The central box beam of a 30 t carrier has two upright side walls. Design the wall. Datum: the middle of its length and the beam's lower edge.
- It runs between two cross beams whose faces are 4,240 mm apart.
- The beam's underside is at 0 and its top, level with the deck, at 200 mm. Hands reach that top edge during service.
- Top and bottom flanges, each 100 mm wide and 20 mm thick, lie between the walls.
- Deck ledges and wheel-module seats are welded to its outer face.
- Power cables pass through at 600 mm on each side of the middle, 100 mm up, in grommets made for a 70 mm hole.
- The whole beam takes a bending moment of 78 kN m; this wall takes 40 kN of shear.
- Indoor use. 40 walls a year.

The wall has to carry shear and leave a way for cables. I cut it by laser from 10 mm S235, 4,240 x 200 mm, which welds readily to flanges, seats and ledges.

With two such walls and the 100 x 20 mm flanges, the box has a section modulus of about 459,000 mm³, so 78 kN m gives 170 MPa against the wall's 235. The two 70 mm cable holes sit at mid-height, where bending stress is near zero. Beside a hole, 130 mm of wall remains, and 40 kN over 130 x 10 mm is 31 MPa on average.

The outer face's outline gets a 0.3 mm edge break, because hands meet the top edge. Everything else is left plain: the ledges and seats find their places in the welding fixture.

The model, in CadQuery:

```python
"""Spine web. x runs from the middle of its length, and y from the floor: the beam's lower edge lies at y = 350. The outer face is at z = 10."""

import cadquery as cq

BOTH = (1, -1)
EDGE_BREAK = 0.3  # on cut edges that a hand meets
HEIGHT = 550
BEAM_H = 200
WEB_T = 10
BEAM_Z = HEIGHT - BEAM_H
END_BEAM_X = 2120
TRUNK_DUCT = 70
TRUNK_X = 600
BAY_TRUNK_Z = 450


result = (
    cq.Workplane("XY")
    .center(0, BEAM_Z + BEAM_H / 2)
    .rect(2 * END_BEAM_X, BEAM_H)
    .extrude(WEB_T)
    .faces(">Z")
    .edges()
    .chamfer(EDGE_BREAK)
    .cut(
        cq.Workplane("XY")
        .pushPoints([(s * TRUNK_X, BAY_TRUNK_Z) for s in BOTH])
        .circle(TRUNK_DUCT / 2)
        .extrude(WEB_T)
    )
)
```
